- Left half of a survey drone's body, with the stub that its wing joins; 40 a year.
- Datum, mm: x left from the centre plane, y aft, z up from the ground.
- The right half meets it at x 0, the nose cap at y -892; the body ends at y 390.
- Wing root at x 200: section 13% thick, 3% cambered, y -172 to 220, chord line z 410.
- Hatch rim: y -760 to -231; it passes y -500, z 389 and rises 5° aft.
- Inside: tank 180 wide, 256 long, 85 high, centred at y -35, base z 290.
- Through the skin: 10 mm bushes at x 181, y -111, -12, 133; 12 mm leg spacers at x 66, y -288, -258, 227, 257; a 62 mm lens at x 38, y -428; belly openings of 110 and 92 mm on the centre line at y 155 and 328; a 40 mm arming socket low on the nose at x 86, y -788; 20 mm switches in the flank at y -350 and -315, z 368; a 3 mm static port in the flank at y -380, z 335; two 2.2 mm latch screws at y -501, z 364 and 374; a 12 mm antenna stem in the crown at x 0, y -30.
- Internal frames carry the loads, but for a share of the wing's twist at the root. Petrol, rain.

The shell is a large, double-curved cover whose only main load is a share of the wing's twist at the stub, and 40 a year do not justify a hard mould. I vacuum-form it from sheet and rout the edges and openings. PET is the choice because petrol does not harm it. The wall is 1.05 mm as formed.

The split on the centre plane lets the half leave its former sideways, with the wing stub in the same piece. For that, belly and crown slope 1.5° at the seam, and the stub's faces open by up to 0.03 mm per millimetre toward the body, about 1.7°.

At the centre plane and the wing root the edges stop 0.09 mm short, so neighbours never ride on each other there. Holes are drilled after forming, with room for the fittings: 10.5 mm round the bushes, 13 mm round the leg spacers and 68 mm round the lens. Small holes in the belly drain it. The 12 mm one at y -205 also lets in the air that carries petrol vapour away from the tank, out through the cover at y 155, so it must stay open. The hatch opening has 3 mm corners where its rim meets its ends.

The model, in FreeCAD:

```python
"""Pod shell left."""

import math
import FreeCAD as App
import Part
from FreeCAD import Vector

SEAM = 0.09  # each skin stops this far short of its parting plane
SLIP = 0.2  # play on the diameter of glued and sliding seats
DRAFT = 1.5
CLEAR = {2.2: 2.5, 2.9: 3.2, 3: 3.4, 4: 4.5, 5: 5.5}  # clearance holes
POD = [(-904, 4, 319, 323, 327, 0.5, 0.5, 0.35),
       (-890, 27, 308, 323, 351, 0.48, 0.48, 0.35),
       (-865, 57, 293, 324, 388, 0.5, 0.5, 0.3),
       (-820, 92, 272, 326, 430, 0.54, 0.52, 0.22),
       (-750, 121, 256, 329, 471, 0.6, 0.55, 0.12),
       (-650, 140, 251, 333, 497, 0.66, 0.57, 0.02),
       (-520, 150, 256, 338, 499, 0.74, 0.6, 0),
       (-370, 151, 265, 350, 474, 0.82, 0.62, 0),
       (-220, 151, 268, 368, 458, 0.88, 0.6, 0),
       (0, 150, 268, 396, 454, 0.91, 0.6, 0),
       (180, 148, 268, 402, 447, 0.91, 0.55, 0),
       (300, 127, 268, 390, 440, 0.85, 0.53, 0),
       (390, 88, 270, 358, 430, 0.7, 0.55, 0),
       (400, 82, 271, 356, 428, 0.68, 0.55, 0)]
POD_WALL = 1.05
POD_NOSE, POD_TAIL = -892, 390  # ends of the shells
STUB = [(40, -214, 296, 2.5), (100, -212, 284, 2.3), (135, -207, 260, 2), (150, -198, 246, 1.6),
        (165, -185, 234, 1.3), (180, -177, 226, 1.12), (200, -172, 220, 1), (210, -171, 218, 0.96)]
STUB_EDGE, STUB_FLARE = 2.4, 0.03  # radius of the stub's trailing edge
HATCH_AT, HATCH_SLOPE = Vector(0, -500, 389), 5
HATCH = App.Placement(HATCH_AT, App.Rotation(Vector(1, 0, 0), HATCH_SLOPE))  # the plane of the rim; the sizes below lie in it
HATCH_FRONT, HATCH_REAR, HATCH_RAKE = -261, 270, 38
HATCH_CORNER = 3
LATCH_Y = -501
LATCH_Z = 372
LATCH_SCREWS = (-8, 2)
STATIC_Y, STATIC_Z, STATIC_D = -380, 335, 3  # a flush port in each flank, where the flow has come back to within 4 % of the flight speed
ANTENNA_Y = -30
ANTENNA_STEM = 12
ARMING_AT = (86, -788)
ARMING_D = 40
SWITCHES = {"ignition": -350, "master": -315}
SWITCH_Z = 368
SWITCH_D = 20
FUEL_COVER = (155, 110)  # y, diameter
ENGINE_COVER = (328, 92)
DRAINS = {-205: 12, 84: 6, 240: 6, -650: 4}
DRAIN_X = 21
CAMERA_AT = (38, -428)
CAMERA_PORT = 68
FRONT_BOW_Y, REAR_BOW_Y = -273, 242
BOW_SCREWS = (132, 30)  # two rows
BOW_SPACER_D = 12
WING_Z = 410
WING_ROOT, WING_NOSE, WING_TRAIL = 200, -172, 220
WING_THICK, WING_CAMBER = 0.13, 0.03
MAIN_SPAR_Y, REAR_SPAR_Y = -12, 133
KNOB_X = 181
KNOB_Y = (-111, MAIN_SPAR_Y, REAR_SPAR_Y)
KNOB_BUSH_D = 10


def cos(degrees):
    return math.cos(math.radians(degrees))


def sin(degrees):
    return math.sin(math.radians(degrees))


def tan(degrees):
    return math.tan(math.radians(degrees))


def steps(start, end, count):
    return [start + (end - start) * k / (count - 1) for k in range(count)]


def corners(size, at=(0, 0)):
    """The four holes of a rectangular pattern."""
    return [(at[0] + i * size[0] / 2, at[1] + j * size[1] / 2) for j in (-1, 1) for i in (-1, 1)]


def row_at(rows, s):
    """A row between the given ones, on curves that pass through them and never overshoot."""
    k = min(max(sum(r[0] <= s for r in rows) - 1, 0), len(rows) - 2)
    rate = lambda i: [(v - u) / (rows[i + 1][0] - rows[i][0]) for u, v in zip(rows[i], rows[i + 1])]
    slope = lambda i: [2 * p * q / (p + q) if p * q > 0 else 0 for p, q in zip(rate(max(i - 1, 0)), rate(min(i, len(rows) - 2)))]
    h = rows[k + 1][0] - rows[k][0]
    t = (s - rows[k][0]) / h
    return [(1 + 2 * t) * (1 - t) ** 2 * a + t * (1 - t) ** 2 * h * p + t * t * (3 - 2 * t) * b + t * t * (t - 1) * h * q
            for a, b, p, q in zip(rows[k], rows[k + 1], slope(k), slope(k + 1))]


def hull_row(rows, y, wall):
    """The row at y, a wall further in."""
    row, ahead = row_at(rows, y), row_at(rows, y + 0.01)
    for i, way in ((1, -1), (2, 1), (4, -1)):
        row[i] += way * wall * math.hypot(1, (ahead[i] - row[i]) / 0.01)
    return row


def quarter(row, upper, keel):
    """Poles (x, z) of a quarter of a hull's section, from its widest line to its crown or keel."""
    _, w, low, mid, high, k_low, k_high, chine = row
    z, k = (high, k_high) if upper else (low, k_low)
    h = z - mid
    return [(w, mid), (w - chine * k * min(abs(h), 1.2 * w), mid + k * h), (k * w, z - math.copysign(k * w * tan(keel), h)), (0, z)]


def on_quarter(poles, known, value):
    """The point of a quarter whose x (known = 0) or z (known = 1) has that value."""
    point = lambda t: [sum(p[i] * b for p, b in zip(poles, ((1 - t) ** 3, 3 * t * (1 - t) ** 2, 3 * t * t * (1 - t), t ** 3))) for i in (0, 1)]
    low, high, rising = 0, 1, poles[3][known] > poles[0][known]
    for _ in range(30):
        t = (low + high) / 2
        low, high = (t, high) if (point(t)[known] < value) == rising else (low, t)
    return point(t)


def bezier(poles):
    curve = Part.BezierCurve()
    curve.setPoles(poles)
    return curve.toShape()


def hull_wire(row, keel, y):
    return Part.Wire([bezier([Vector(side * x, y, z) for x, z in quarter(row, upper, keel)])
                      for upper, side in ((True, 1), (True, -1), (False, -1), (False, 1))])


def hull(rows, wall, keel, start, end, count):
    """A smooth body along y, or with a wall the room inside it. Its sections crowd toward the ends."""
    spots = [start + (end - start) * (0.12 * f + 0.44 * (1 - cos(180 * f))) for f in steps(0, 1, count)]
    return Part.makeLoft([hull_wire(hull_row(rows, y, wall), keel, y) for y in spots], True, False, False, 8)


def pod_body(wall=0):
    return hull(POD, wall, DRAFT, start=POD[0][0] + 4 * wall, end=POD[-1][0] - (not wall), count=40)


def pod_width(y, z, wall=0):
    row = hull_row(POD, y, wall)
    return on_quarter(quarter(row, z > row[3], DRAFT), 1, z)[0]


def pod_height(x, y, upper=True, wall=0):
    return on_quarter(quarter(hull_row(POD, y, wall), upper, DRAFT), 0, abs(x))[1]


def flank(y, z):
    """A seat on the left flank of the pod: Z points out of the skin, Y up along it."""
    at = lambda y, z: Vector(pod_width(y, z), y, z)
    aft, up = at(y + 0.5, z) - at(y - 0.5, z), at(y, z + 0.5) - at(y, z - 0.5)
    out = aft.cross(up).normalize()
    return App.Placement(at(y, z) + out * 0.05, App.Rotation(up.cross(out), up, out, "ZXY"))


def belly_seat(x, y):
    """A seat on the belly of the pod: Z points out of the skin."""
    at = lambda x, y: Vector(x, y, pod_height(x, y, False))
    across, aft = at(x + 0.5, y) - at(x - 0.5, y), at(x, y + 0.5) - at(x, y - 0.5)
    out = aft.cross(across).normalize()
    return App.Placement(at(x, y) + out * 0.03, App.Rotation(across, out.cross(across), out, "ZXY"))


def naca(u, thick, camber):
    """Half thickness and mean line of a NACA four-digit section of chord 1."""
    half = 5 * thick * (0.2969 * u ** 0.5 - 0.126 * u - 0.3516 * u ** 2 + 0.2843 * u ** 3 - 0.1036 * u ** 4)
    return half, camber * ((0.8 * u - u * u) / 0.16 if u < 0.4 else (0.2 + 0.8 * u - u * u) / 0.36)


def stub_point(x, v, side):
    _, nose, trail, depth = row_at(STUB, x)
    half, mean = naca(v * v, WING_THICK, WING_CAMBER)
    height = (WING_TRAIL - WING_NOSE) * (mean + side * half) * (1 if side > 0 else depth)
    return Vector(x, nose + v * v * (trail - STUB_EDGE - nose), WING_Z + height + side * (STUB_EDGE * v * v + (WING_ROOT - x) * STUB_FLARE * v ** 0.5))


def stub_wire(x, wall):
    def inside(v, side):
        point = stub_point(x, v, side)
        along = (stub_point(x, v + 1e-4, side) - point).normalize() if v else Vector(0, 0, side)
        out = Vector(0, -along.z * side, along.y * side)
        return point - out * (wall * math.hypot(1, (stub_point(x + 0.01, v, side) - point).dot(out) / 0.01))
    top, bottom = ([inside(v, side) for v in steps(0, 1, 17)] for side in (1, -1))
    trail = row_at(STUB, x)[2]
    tip = trail + (WING_ROOT - x) * STUB_FLARE - wall * math.hypot(1, (row_at(STUB, x + 0.01)[2] - trail) / 0.01)
    bulge = Vector(0, (tip - (top[-1].y + bottom[-1].y) / 2) * 4 / 3, 0)
    skin = Part.BSplineCurve()
    skin.interpolate(Points=top[::-1] + bottom[1:], Parameters=[float(k) for k in range(33)])
    return Part.Wire([skin.toShape(), bezier([bottom[-1], bottom[-1] + bulge, top[-1] + bulge, top[-1]])])


def stub_body(wall=0):
    return Part.makeLoft([stub_wire(x, wall) for x in steps(STUB[0][0], STUB[-1][0], 18)], True, False, False, 8)


def knob_seat(y):
    """The top of a knob's bush, which stands just proud of the stub."""
    _, nose, trail, _ = row_at(STUB, KNOB_X)
    return round(stub_point(KNOB_X, math.sqrt((y - nose) / (trail - STUB_EDGE - nose)), 1).z + 1.3)


UPSIDE_DOWN = App.Rotation(Vector(1, 0, 0), 180)
ARMING = belly_seat(*ARMING_AT)
STATIC = flank(STATIC_Y, STATIC_Z)


def rod(place, d, length):
    """A round bar along the Z of a place, centred there, to cut with."""
    bar = Part.makeCylinder(d / 2, length)
    # the bar's seam line faces -x, clear of the half holes at the parting plane
    bar.Placement = place * App.Placement(Vector(0, 0, -length / 2), App.Rotation(Vector(0, 0, 1), 180))
    return bar


def hatch_outline():
    """The hatch from the side, in the rim's frame (y, z)."""
    return [(HATCH_FRONT, 0), (HATCH_REAR, 0), (HATCH_REAR, 150), (HATCH_FRONT - 150 * tan(HATCH_RAKE), 150)]


def hatch_opening():
    points = [Vector(0, y, z) for y, z in hatch_outline()]
    opening = Part.Face(Part.makePolygon(points + points[:1])).extrude(Vector(WING_ROOT, 0, 0))
    lower = [e for e in opening.Edges if abs(e.CenterOfMass.x - WING_ROOT / 2) < 1 and e.CenterOfMass.z < 1]
    opening = opening.makeFillet(HATCH_CORNER, lower)
    return opening.transformed(HATCH.toMatrix())


def pod_half():
    """The left half of the pod with its wing stub, before it is drilled."""
    shell = pod_body().fuse(stub_body())
    shell = shell.cut(pod_body(POD_WALL))
    shell = shell.cut(stub_body(POD_WALL))
    shell = shell.common(Part.makeBox(WING_ROOT - 2 * SEAM, POD_TAIL - POD_NOSE - 2 * SEAM, 600, Vector(SEAM, POD_NOSE, 0)))
    return shell.cut(hatch_opening())


def belly_port(x, y, d):
    """A large hole in the belly: a place halfway up its edge, and the diameter."""
    edge = [pod_height(x + d / 2 * cos(a), y + d / 2 * sin(a), False) for a in range(0, 360, 30)]
    return App.Placement(Vector(x, y, (min(edge) + max(edge) + POD_WALL) / 2), UPSIDE_DOWN), d


def pod_holes():
    """Drilled holes of the left shell: a place on the skin with Z pointing out, and the diameter."""
    top = lambda x, y: App.Placement(Vector(x, y, pod_height(x, y)), App.Rotation())
    belly = lambda x, y: App.Placement(Vector(x, y, pod_height(x, y, False)), UPSIDE_DOWN)
    holes = [(App.Placement(Vector(KNOB_X, y, knob_seat(y) - 1), App.Rotation()), KNOB_BUSH_D + 0.5) for y in KNOB_Y]
    holes += [(belly(x, y), BOW_SPACER_D + 1) for bow_y in (FRONT_BOW_Y, REAR_BOW_Y) for x, y in corners(BOW_SCREWS, (0, bow_y)) if x > 0]
    holes += [(flank(LATCH_Y, LATCH_Z) * App.Placement(Vector(0, y, 0), App.Rotation()), CLEAR[2.2]) for y in LATCH_SCREWS]
    holes += [(top(0, ANTENNA_Y), ANTENNA_STEM + SLIP), belly_port(0, *FUEL_COVER), belly_port(0, *ENGINE_COVER)]
    holes += [(STATIC, STATIC_D + 0.1), *[(belly(DRAIN_X, y), d) for y, d in DRAINS.items()]]
    return holes + [belly_port(*CAMERA_AT, CAMERA_PORT), (ARMING, ARMING_D), *[(flank(y, SWITCH_Z), SWITCH_D) for y in SWITCHES.values()]]


part = pod_half()
holes = pod_holes()
depth = 6

result = part.cut([rod(place, d, 2 * depth) for place, d in holes])
Part.show(result)
```
